The part is the moving jaw of a screw clamp. It rides on the end of the screw and presses on beams, shelves and door edges.

Datum is the centre of the screw's 10 mm ball. A 7 mm neck joins the ball to the screw, whose end face lies 5 mm behind the datum and is 10.2 mm across, widening to 14 mm.

The pad must turn freely, tilt at least 10° each way, stand still on the work while the screw turns, and never come off in use. When the screw is run right back, the pad stops in a 90° countersink, 15.5 mm at its mouth, round a 14 mm thread. Its face may then stand at most 14 mm proud of that mouth.

Thrust is 5.07 kN, and 10.2 kN under a strong hand. It works outdoors, lightly oiled. Quantity: 2,000 a year.

Standing still on the work is a matter of friction radius. The ball bears on a drilled 118° cone, where its friction acts at an effective 3 mm. The pad's flat face is 21 mm across inside its edge chamfer, with a mean radius of 7 mm, so the ball slips first.

It is turned from S355 bar, soft enough to crimp. The socket is 10.2 mm in bore, and about 2.2 mm of floor remains at the cone's tip, with the face 8 mm ahead of the datum. Once the pad is on the ball, a split ring die sinks a groove into its back and closes the rim to 8.6 mm. That holds the 10 mm ball and still clears the neck for 12° of tilt.

The back is a 15 mm waist, flaring to 22 mm at the face. Its 0.5 mm chamfer seats in the countersink, which leaves the face about 10 mm proud.

CAD program (OpenSCAD, mm):

```openscad
// Swivel pad.

$fn = 96;

BALL_D = 10;
PAD_D = 22;
PAD_FACE = 8;
PAD_RIM = 2.5;
PAD_EDGE = 0.5;
PAD_BACK = -3;
PAD_WAIST_D = 15;
PAD_WAIST_AT = -0.5;
CRIMP_D = 12.5;  // the ring that a split die sinks into its back
CRIMP_W = 1.5;
CRIMP_DEPTH = 1;
SOCKET_D = 10.2;
LIP_D = 8.6;
DRILL_POINT = 118;
SOCKET_APEX = BALL_D / 2 / sin(DRILL_POINT / 2);
crimped = true;

r = SOCKET_D / 2;
waist = PAD_WAIST_D / 2;

// the flank's arc leaves the waist upright and ends at the rim
flank_w = PAD_D / 2 - waist;
flank_h = PAD_FACE - PAD_RIM - PAD_WAIST_AT;
flank_r = (flank_w^2 + flank_h^2) / (2 * flank_w);

// points of an arc about c, both ends included
function arc(c, radius, from, to) =
    let (n = ceil($fn * abs(to - from) / 360))
    [for (i = [0:n])
        let (a = from + (to - from) * i / n)
        c + radius * [cos(a), sin(a)]];

module profile() {
    polygon(concat(
        [
            [PAD_D / 2, PAD_FACE - PAD_EDGE],
            [PAD_D / 2 - PAD_EDGE, PAD_FACE],
            [0, PAD_FACE],
            [0, SOCKET_APEX],
            [r, SOCKET_APEX - r / tan(DRILL_POINT / 2)]
        ],
        crimped  // the socket's rim is closed behind the ball and leaves it free
            ? concat(
                arc([0, 0], r, 0, -acos(LIP_D / SOCKET_D)),
                [
                    [LIP_D / 2, PAD_BACK],
                    [CRIMP_D / 2 - CRIMP_W, PAD_BACK],
                    [CRIMP_D / 2, PAD_BACK + CRIMP_DEPTH],
                    [CRIMP_D / 2, PAD_BACK]
                ]
            )
            : [[r, PAD_BACK]],
        [
            [waist - PAD_EDGE, PAD_BACK],
            [waist, PAD_BACK + PAD_EDGE]
        ],
        arc([waist + flank_r, PAD_WAIST_AT], flank_r,
            180, atan2(flank_h, flank_w - flank_r))
    ));
}

module pad() {
    rotate_extrude() profile();
}

pad();
```
